- Carries current from the end of a row of four LR44 cells to a lead, in a toy.
- Datum: the row's middle (x) and the face of a mounting boss (y, toward the cells); mm.
- Boss: 4 across, at x 7.5, for a 2 mm tapping screw. The contact lies on its face, on the side away from the cells.
- Cells: axis at y 13, row's end at x 10.8. Short cells bring it to x 10; in a fall the row can move out to x 11.3.
- Between them is a wall, y 6 to 7.2, with a window 4.8 (x) by 4.6, centred at x 12.7. The bay's side wall is at x 15.5.
- Cells are pushed in toward −y by a child's parent.
- Press with 1 N or more on short cells; 0.13 A. Lead: 0.6 across.
- 400,000 a year; the same piece at both ends.

One bent strip can be foot, spring and contact at once. Phosphor bronze springs well and solders; 3 µm of nickel keeps the touching face clean. At this volume it comes from a progressive die, bent across the rolling direction.

The strip is 4.4 mm wide, which leaves 0.1 mm a side in the window, and 0.4 mm thick. The foot has a 2.2 mm hole for the screw and a 1 mm hole for the lead. From the bend a long leg rises through the window and leans 10.5° toward the cells; a full row bends it back to about 5°.

I aim at about 2.7 N on a full row, to be tested. That bends the leg to 2.7 × 13 / 0.117 = 300 MPa, within reach of spring-hard strip. The length keeps the spring soft, so short cells should still get about 1 N. That leaves no margin and is to be tested too.

The program draws the strip free, as the die makes it. Made with the leg at 5°, where a full row holds it, it would not press on a full row at all, and would miss short cells by 0.8 mm. With 2.75 mm of the foot free beyond the screw's head, and 110 GPa, 2.7 N moves the nose by 2.7 × (13³ / 3 + 13² × 2.75) / (110,000 × 0.0235) = 1.25 mm. So the die bends the leg 5.5° further, to a lean of 10.5°, which puts the free nose near x 9.55. That is about 0.8 mm past the window's edge at x 10.3, so the contact is held at least that much further out while its nose goes through, and let back as the leg follows.

A rounded nose touches the cell at its axis. Beyond it the tip flares out by 55°, so a cell pushed in slides past and does not catch the edge.

The part in build123d (millimetres):

```python
"""Cell contact, drawn free, as the die makes it. The boss's face lies at y = 6.2 here, so each y is 6.2 more than in the brief."""

import math
from build123d import *

REAR = 1
DRAFT = 0.7
CLEAR_D = 2.2
CELL_D, CELL_H, CELLS = 11.6, 5.4, 4  # IEC LR44, on edge in one row
BAY_Y = 13.4
CELL_Y = BAY_Y + CELL_D / 2
CONTACT_T, CONTACT_W, CONTACT_X, CONTACT_Y = 0.4, 4.4, 7.5, 6.2
CONTACT_R, CONTACT_LEAN, NOSE_R, NOSE_TURN, NOSE_L, TAIL_L = 1.3, 5, 1.5, 55, 3.6, 5.6  # the flared tip leads the last cell in
WIRE_HOLE_D = 1
WIRE_HOLE_X = CONTACT_X - TAIL_L + 1.3
EXTRA_LEAN = 5.5  # degrees that the free leg leans beyond its fitted place, so that it presses on the cells


def tan(degrees):
    return math.tan(math.radians(degrees))


def along_y(x, y, z, side):
    return Plane((x, y, z), x_dir=(0, 0, 1), z_dir=(0, side, 0))


def post(d, length, plane, draft=DRAFT):
    """A round post or hole that is d across on the plane and grows along its normal by the draft."""
    return Solid.make_cone(d / 2, d / 2 + length * tan(draft), length, plane) if draft else Solid.make_cylinder(d / 2, length, plane)


def contact_path():
    """The strip's middle line: foot, corner, nose and tip, as fitted against the cells."""
    leg, nose_r = Vector(0, 1).rotate(Axis.Z, CONTACT_LEAN), NOSE_R + CONTACT_T / 2
    centre = Vector(CELLS * CELL_H / 2 + CONTACT_T + NOSE_R, CELL_Y)
    nose = centre + leg.rotate(Axis.Z, 90) * nose_r + leg * nose_r * tan(NOSE_TURN / 2)
    corner = nose - leg * (nose.Y - CONTACT_Y + CONTACT_T / 2) / leg.Y
    return Vector(CONTACT_X - TAIL_L, corner.Y), corner, nose, nose + leg.rotate(Axis.Z, -NOSE_TURN) * (NOSE_L + nose_r * tan(NOSE_TURN / 2))


foot, corner, nose, tip = contact_path()
path = [foot, corner, *(corner + (point - corner).rotate(Axis.Z, EXTRA_LEAN) for point in (nose, tip))]  # sprung free
with BuildPart() as contact:
    with BuildSketch():
        with BuildLine() as line:
            FilletPolyline(*path, radius=[CONTACT_R + CONTACT_T / 2, NOSE_R + CONTACT_T / 2])
        trace(line_width=CONTACT_T)
    extrude(amount=CONTACT_W / 2, both=True)
    for x, d in ((CONTACT_X, CLEAR_D), (WIRE_HOLE_X, WIRE_HOLE_D)):
        add(post(d, 2, along_y(x, CONTACT_Y - 1, 0, REAR), 0), mode=Mode.SUBTRACT)

result = contact.part
```
